- Insulates the front end of a servo motor's stator from its coils, ends their wires and carries a wiring board.
- Datum: front face of the stack and its axis; heights run forward.
- Stack: 12 teeth, 4.4 wide, from radius 16.5 to 23.8, first tooth at 0 degrees; bore 31. Three radial slots, 1.5 wide and 1.9 long, at radius 24.1, at 90, 210 and 330 degrees.
- Slot liners: aramid paper, 0.2 thick, against the slots' walls and floors (24.2 from the axis); they stand 2 out of the stack, into this part.
- Coils: one a tooth, needle-wound from 0.25 wire; end turns 4 high.
- 24 brass pins, 0.7 x 7, two on each tooth's centre line at radii 16.6 and 23. Each wire end is wrapped 0.8 high and soldered.
- Board: 49.4 outside, 30 bore, 1.6 thick, on the same pins.
- Surrounding bore 50.7; a rotor ring of 28 turns inside.
- 2 mm creepage from coils to stack, 200 V; hot windings and solder.
- 20,000 a year.

Apart from three pegs, everything here stands up from one flat face, so a two-plate mould parted on that face makes it. Flame-retardant PBT with 30 % glass suits the heat, and the pins are moulded in rather than pressed in afterwards.

A floor 2 mm thick covers each tooth. It is no wider than the tooth, so the slot liners run up its sides, flush with its top, and keep the coil off the stack's edges; this 2 mm lap gives the creepage. An inner flange 6.2 mm high holds back the 4 mm end turns. The outer rim is 50.4 mm across, 0.15 mm clear of the bore round it.

Each pin stands in a 2.4 mm post and is buried 3.8 mm deep. The rim rises to 7.3 mm and carries the board 1.1 mm above the posts, which leaves room for the 0.8 mm wraps. The pins then reach 0.5 mm through the board. The rim is notched 5 mm wide at every tooth to let the winding needle round the pins.

Three tapered pegs enter the stack's radial slots. The part can shrink along the slots and still stay centred.

The part in build123d (millimetres):

```python
"""Terminal insulator. The front insulator: two posts on each tooth are moulded round the terminal pins, and the higher rim carries the connection ring."""

import math
from build123d import *

DRAFT = 0.55
TEETH = 12
TOOTH_W = 4.4
TOOTH_FROM = 16.5
TOOTH_TO = 23.8
SLOT_FLOOR = 24.2
PEG_R = 24.1
PEG_SLOT_W = 1.5
PEG_L = 2
INSULATOR_D, INSULATOR_FLOOR, FLANGE_W, FLANGE_WALL = 50.4, 2, 6.6, 0.95  # the floor is the creepage to the stack's ends
FRONT_END_TURN, REAR_END_TURN = 4, 2.6  # the front ones pass between the terminal posts
FRONT_FLANGE_H, REAR_FLANGE_H = (INSULATOR_FLOOR + turns + 0.2 for turns in (FRONT_END_TURN, REAR_END_TURN))
WRAP_H = 0.8
PIN_D, PIN_L, PIN_DEEP, PIN_POST_D, PIN_RADII = 0.7, 7, 3.8, 2.4, (16.6, 23)
WRAP_ROOM = 5  # the rim is notched at each pin, for the winding needle
RING_SEAT_H = FRONT_FLANGE_H + WRAP_H + 0.3
BOTTOM = (Align.CENTER, Align.CENTER, Align.MIN)
TOP = (Align.CENTER, Align.CENTER, Align.MAX)


def polar(r, angle):
    return (r * math.cos(math.radians(angle)), r * math.sin(math.radians(angle)))


def level(z):
    return Plane.XY.offset(z)


def slope(length, angle=DRAFT):
    return length * math.tan(math.radians(angle))


def insulator_body(flange_h, rim_h):
    """A rim with a floor and an inner flange for each tooth, and three pegs for the stack."""
    near, far = TOOTH_FROM, TOOTH_TO
    with BuildPart() as insulator:
        with BuildSketch():
            Circle(INSULATOR_D / 2)
        extrude(amount=rim_h, taper=DRAFT)
        with BuildSketch():
            RegularPolygon(far, TEETH, major_radius=False, rotation=180 / TEETH)
            RegularPolygon(SLOT_FLOOR, TEETH, major_radius=False, mode=Mode.INTERSECT)
        extrude(amount=rim_h, taper=-DRAFT, mode=Mode.SUBTRACT)
        with BuildSketch():
            with PolarLocations((near + far) / 2, TEETH):
                Rectangle(far - near + 1, TOOTH_W)
        extrude(amount=INSULATOR_FLOOR)
        with BuildSketch():
            with PolarLocations(near - FLANGE_WALL / 2, TEETH):
                Rectangle(FLANGE_WALL, FLANGE_W)
        extrude(amount=flange_h, taper=DRAFT)
        with PolarLocations(PEG_R, 3, 90):
            Cone(PEG_SLOT_W / 2 - 0.12, PEG_SLOT_W / 2 - 0.03, PEG_L, align=TOP)
    return insulator.part


PIN_SPOTS = [polar(r, 360 * k / TEETH) for k in range(TEETH) for r in PIN_RADII]


def make_terminal_pin():
    with BuildPart() as pin:
        Cylinder(PIN_D / 2, PIN_L, align=BOTTOM)
        chamfer(pin.edges().filter_by(GeomType.CIRCLE), 0.2)
    return pin.part


with BuildPart() as insulator:
    add(insulator_body(FRONT_FLANGE_H, RING_SEAT_H))
    with BuildSketch(level(FRONT_FLANGE_H)):
        with PolarLocations(TOOTH_TO, TEETH):
            Rectangle(WRAP_ROOM, WRAP_ROOM)
    extrude(amount=RING_SEAT_H, taper=-DRAFT, mode=Mode.SUBTRACT)
    with Locations(*PIN_SPOTS):
        Cone(PIN_POST_D / 2 + slope(FRONT_FLANGE_H), PIN_POST_D / 2, FRONT_FLANGE_H, align=BOTTOM)
    with Locations(level(FRONT_FLANGE_H - PIN_DEEP)), Locations(*PIN_SPOTS):
        add(make_terminal_pin(), mode=Mode.SUBTRACT)

result = insulator.part
```
